Rings of screws hold a robot arm's joints in its links. A cover must hide them, keep splashes out and come off for service without tools.

- It lies in a groove round the link: 82.4 mm across at the bottom and 8.5 mm wide.
- The groove's sides are an 84 mm shoulder and an 84 mm metal collar. It has to pass over one of them.
- Up to eight countersunk M3 heads lie flush in the groove's floor, 6 mm across.
- The collar stands still against the link, so nothing rubs.
- Guests may touch it; it is wiped with household cleaners.
- 300 a year.

A closed elastic ring needs no clasp and shows no joint. Silicone stands cleaners and years of slight stretch, and it is sold as extruded sleeve, so each ring is simply cut off at a width that fills the groove.

The bore is 78 mm when free. In the groove it is stretched by 5.6 percent, or 4.4 mm, so it lies flat and stays put. A bore of 81.8 mm would be stretched by only 0.6 mm, which is too little: extruded sleeve of this size can vary by a millimetre either way, and when the joint warms by 30 °C, silicone grows about 0.6 mm more than the metal under it. With both against it, the 78 mm ring still has 2.8 mm of stretch left. It is cut at 8.7 mm for the 8.5 mm groove, because it narrows as it stretches. The groove's sides stop it from wandering. To go on, it stretches under 8 percent over the 84 mm collar, which fingers still manage easily.

The wall is 1.3 mm in a groove 0.8 mm deep, so the ring stands about 0.5 mm proud. A fingernail can get under it there, and it meets a knock before the paint does. The screw heads lie flush below, so they raise no bumps.

The part in OpenSCAD (millimetres):

```openscad
// Band large. A silicone band, stretched over the ring of screws into the groove between link and collar; it is drawn at its free size.

$fn = 240;

outer = 84;  // of the link
band = 8.5;

BAND_SEAT = 0.8;
BAND_T = 1.3;
BAND_STRETCH = 0.056;
BAND_SPARE = 0.2;  // cut this much wider than the groove, as the band narrows when stretched

seat = outer - 2 * BAND_SEAT;
band_bore = round(10 * seat / (1 + BAND_STRETCH)) / 10;
eps = 0.01;

module sleeve(d, bore, z0, z1) {
    translate([0, 0, z0])
        difference() {
            cylinder(d = d, h = z1 - z0);
            translate([0, 0, -eps])
                cylinder(d = bore, h = z1 - z0 + 2 * eps);
        }
}

sleeve(band_bore + 2 * BAND_T, band_bore, -band - BAND_SPARE, 0);
```
